A toy car's motor lies at right angles to its wheel shaft, and this gear turns the drive round the corner. It runs at about 3,300 rpm on a fixed 2 mm steel pin, in grease. The motor's axis crosses the pin at height 0 and carries an 8-tooth nylon pinion, module 0.5, which meets this gear 5.9 to 6.9 mm from the pin; the reduction there is 3:1. The gear then drives a 36-tooth nylon wheel of the same module at 4:1, on 11.2 mm centres, at heights from 0.4 to 2.3 mm. It is held between a boss at -4.6 mm and another gear at 2.9 mm. Round the neighbouring shaft, 11.2 mm away, stands a boss of 3.9 mm radius. Stall torque is 17 mN m. Yearly need: 120,000.

The two ratios ask for 24 crown teeth and a 9-tooth pinion, moulded together in acetal, which runs well on steel and against nylon.

Each crown tooth has the section of the rack that rolls on the motor pinion at that radius, so its shape changes along its length. The face is only 1 mm long radially. At stall it carries 17 / 6.4, about 2.7 N.

Nine teeth would be undercut at standard proportions, so the pinion is shifted outward by half a module. That also leaves about 0.7 mm of wall over the 2.15 mm bore.

The disc is 1.4 mm thick and 7 mm in radius, 0.3 mm clear of the boss next to it. A hub 4 mm in diameter and 0.3 mm high takes the thrust on the back. The gate sits in a 0.4 mm recess in the disc, away from the hub.

The part in CadQuery (millimetres):

```python
"""Crown gear."""

import math
import cadquery as cq

PIN_PLAY = 0.15
END_PLAY = 0.1
PIN_D = 2
MODULE, PRESSURE_ANGLE, SHIFT, BACKLASH = 0.5, math.radians(20), 0.5, 0.1
MOTOR_TEETH, CROWN_TEETH, FIRST_TEETH, IDLER_TEETH = 8, 24, 9, 36
SLEEVE_TEETH, SECOND_TEETH, LAST_TEETH, OUTPUT_TEETH = 18, 27, 12, 32  # gears further down the train, not drawn here
TOOTH_FORMS = {  # shift, addendum and dedendum in modules; flare of the root in mm
    MOTOR_TEETH: (SHIFT, 0.75, 1.25, 0), FIRST_TEETH: (SHIFT, 0.85, 1.5, 0), IDLER_TEETH: (-SHIFT, 1.2, 1.25, 0.14),
    SLEEVE_TEETH: (SHIFT, 0.85, 1.3, 0.04), SECOND_TEETH: (-SHIFT, 1.05, 1.25, 0.14), LAST_TEETH: (SHIFT, 0.9, 1.35, 0.04), OUTPUT_TEETH: (0, 1.05, 1.25, 0.06)}
CROWN_RADII, CROWN_TIP = (5.9, 6.9), -1.8
CROWN_Z = (-4.5, -4.2, -2.8, 2.8)  # hub, disc, pinion
PIN_HUB = 4
GATE_RECESS = (2, 0.4)  # the gate's stub stays below the gear's face
WEB_GATE = 4


def half_tooth(teeth, shift, radius, thinned):
    """Half the angle that an involute tooth spans at that radius."""
    pitch = MODULE * teeth / 2
    angle = math.acos(min(pitch * math.cos(PRESSURE_ANGLE) / radius, 1))
    thickness = MODULE * (math.pi / 2 + 2 * shift * math.tan(PRESSURE_ANGLE)) - thinned
    return thickness / (2 * pitch) + math.tan(PRESSURE_ANGLE) - PRESSURE_ANGLE - math.tan(angle) + angle


def gear_outline(teeth, z):
    """A spur gear with a tooth on +x, drawn at height z; the pinions are shifted out."""
    (shift, addendum, dedendum, flare), pitch = TOOTH_FORMS[teeth], MODULE * teeth / 2
    root, tip = pitch + MODULE * (shift - dedendum), pitch + MODULE * (shift + addendum)
    foot = max(root, pitch * math.cos(PRESSURE_ANGLE))
    middle = (foot + tip) / 2

    def point(tooth, side, radius):
        angle = 2 * math.pi * tooth / teeth + side * (half_tooth(teeth, shift, radius, BACKLASH / 2) + flare / root * (radius < foot))
        return radius * math.cos(angle), radius * math.sin(angle)

    outline = cq.Workplane("XY", origin=(0, 0, z)).moveTo(*point(0, -1, root))
    for tooth in range(teeth):
        if tooth > 0:
            outline = outline.lineTo(*point(tooth, -1, root))
        if foot > root:
            outline = outline.lineTo(*point(tooth, -1, foot))
        outline = (
            outline.threePointArc(point(tooth, -1, middle), point(tooth, -1, tip))
            .lineTo(*point(tooth, 1, tip))
            .threePointArc(point(tooth, 1, middle), point(tooth, 1, foot))
        )
        if foot > root:
            outline = outline.lineTo(*point(tooth, 1, root))
    return outline.close()


def crown_tooth(radius):
    """The section of a crown tooth at that radius: the rack that rolls on the motor pinion there."""
    rolling = radius * MOTOR_TEETH / CROWN_TEETH
    flank = math.tan(math.acos(MODULE * MOTOR_TEETH / 2 * math.cos(PRESSURE_ANGLE) / rolling))
    half = math.pi * radius / CROWN_TEETH - rolling * half_tooth(MOTOR_TEETH, SHIFT, rolling, 0) - BACKLASH / 2
    root, tip = (half - (z + rolling) * flank for z in (CROWN_Z[2], CROWN_TIP))
    return (
        cq.Workplane("YZ", origin=(radius, 0, 0))
        .polyline([(-root, CROWN_Z[2]), (root, CROWN_Z[2]), (tip, CROWN_TIP), (-tip, CROWN_TIP)])
        .close()
        .val()
    )


def gate_recess():
    """A dimple that opens downward from z = 0."""
    return cq.Workplane(obj=cq.Solid.makeCone(GATE_RECESS[0] / 2, GATE_RECESS[0] / 2 - GATE_RECESS[1] / 2, GATE_RECESS[1]))


tooth = cq.Workplane(obj=cq.Solid.makeLoft([crown_tooth(radius) for radius in CROWN_RADII]))
hub = cq.Workplane("XY", origin=(0, 0, CROWN_Z[0])).circle(PIN_HUB / 2).extrude(CROWN_Z[1] - CROWN_Z[0])
disc = cq.Workplane("XY", origin=(0, 0, CROWN_Z[1])).circle(CROWN_RADII[1] + END_PLAY).extrude(CROWN_Z[2] - CROWN_Z[1])
pinion = gear_outline(FIRST_TEETH, CROWN_Z[2]).extrude(CROWN_Z[3] - CROWN_Z[2])

gear = hub.union(disc)
for i in range(CROWN_TEETH):
    gear = gear.union(tooth.rotate((0, 0, 0), (0, 0, 1), (i + 0.5) * 360 / CROWN_TEETH))
gear = gear.union(pinion)
gear = gear.faces(">Z").workplane(origin=(0, 0, 0)).hole(PIN_D + PIN_PLAY)
gear = gear.cut(gate_recess().translate((WEB_GATE, 0, CROWN_Z[1])))

result = gear
```
